This part joins a castor to the rocker of a robot's drive wheel, and stops the rocker's swing. Positions are from the drive axle, on the rocker's centre line. The rocker's flat top is 30 mm wide and reaches from 117 mm ahead to 38 behind. The castor's post, 30 mm across with an M10 thread on top, stands 157 ahead and 47 inboard, its top level with the rocker's. Rubber buffers, 25 mm across, wait below at 171 ahead and 68.5 behind. Between 55 and 95 ahead everything must pass through a slot 32.3 mm wide.

The castor pushes up with 470 N, and its wheel may touch the floor 24 mm to any side of the post. Left and right rockers are mirrored; together they need 400 a year.

All the faces to be joined lie at one level, so a flat plate does it. Laser-cut from 8 mm S355 and zinc plated, it is the same on both faces, and turned over it serves the other side.

A straight bar 30 mm wide runs from buffer to buffer, with 1.15 mm free on each side in the slot. Its round ends cover the buffers. Ahead of the slot it widens into a web out to the castor, and a 15 mm radius fills the inner corner, ending just where the slot begins.

The castor's push lifts the plate off the rocker's front edge, so it bends at the front pair of screws. From them forward to the post is 50 mm, and the wheel's offset makes that 74. The plate is 35.6 mm wide there, less two 6.6 mm holes: 470 x 74 over a section 22.4 x 8 gives 146 MPa. The post's place to the side adds a twist; together they stay under 200 MPa, well below the steel's 355.

Four 6.6 mm holes take M6 screws into the rocker, one pair near its front end and one behind the axle. An 11 mm hole takes the post's M10 screw.

The model, in CadQuery:

```python
"""Castor arm."""

import math
import cadquery as cq


def both(*spots):
    """Each spot on the left, and its twin on the right."""
    return [(x, side * y) for side in SIDES for x, y in spots]


SIDES = (-1, 1)
CLEAR = {3: 3.4, 4: 4.5, 5: 5.5, 6: 6.6, 10: 11}
CHASSIS_Z = 100
CHASSIS_T = 6
FLOOR_Z = CHASSIS_Z + CHASSIS_T
FRONT_CASTORS = both((-157, 84))
STEM_D = 10
WHEEL_D = 170
TRACK = 380
AXLE_Z = WHEEL_D / 2
FLATS = 14
FLATS_Z = -44
PIVOT_X, ROCK = -75, (-6, 4)  # degrees, nose down and nose up: a 10 mm strip under the tyre asks 5.5, the foot of a 5 degree ramp 3.6
CLAMP_GAP = 1
CARRIER_W = 30
CARRIER_Z = (CLAMP_GAP - FLATS / 2, 56)
BEAM_H = 28
BEAM_END = PIVOT_X - 42
CARRIER_Y = TRACK / 2 + FLATS_Z - CARRIER_W / 2
ARM_Z, ARM_T, ARM_NECK_X = AXLE_Z + CARRIER_Z[1], 8, BEAM_END + 10
ARM_SCREWS, ARM_CASTOR = both((ARM_NECK_X, 8), (20, 8)), (FRONT_CASTORS[1][0], FRONT_CASTORS[1][1] - CARRIER_Y)
PIVOT_Z = ARM_Z - BEAM_H / 2
BUFFER_L = 25
BUFFER_X = [PIVOT_X + (ARM_Z - PIVOT_Z - (FLOOR_Z + BUFFER_L - PIVOT_Z) * math.cos(a)) / math.sin(a) for a in map(math.radians, ROCK)]

nose, tail = ((x, 0) for x in BUFFER_X)
bar = (
    cq.Workplane("XY")
    .center((nose[0] + tail[0]) / 2, 0)
    .slot2D(tail[0] - nose[0] + CARRIER_W, CARRIER_W)
    .extrude(ARM_T / 2, both=True)
)
arm = (  # the same piece turned over serves the left rocker
    cq.Workplane("XY")
    .polyline([nose, ARM_CASTOR, (ARM_NECK_X, 0)])
    .close()
    .offset2D(CARRIER_W / 2)
    .extrude(ARM_T / 2, both=True)
    .union(bar)
    .edges("|Z")
    .edges(cq.selectors.NearestToPointSelector((ARM_NECK_X, -CARRIER_W / 2, 0)))
    .fillet(CARRIER_W / 2)
    .faces(">Z")
    .workplane(origin=(0, 0, 0))
    .pushPoints(ARM_SCREWS)
    .hole(CLEAR[6])
    .pushPoints([ARM_CASTOR])
    .hole(CLEAR[STEM_D])
)

result = arm
```
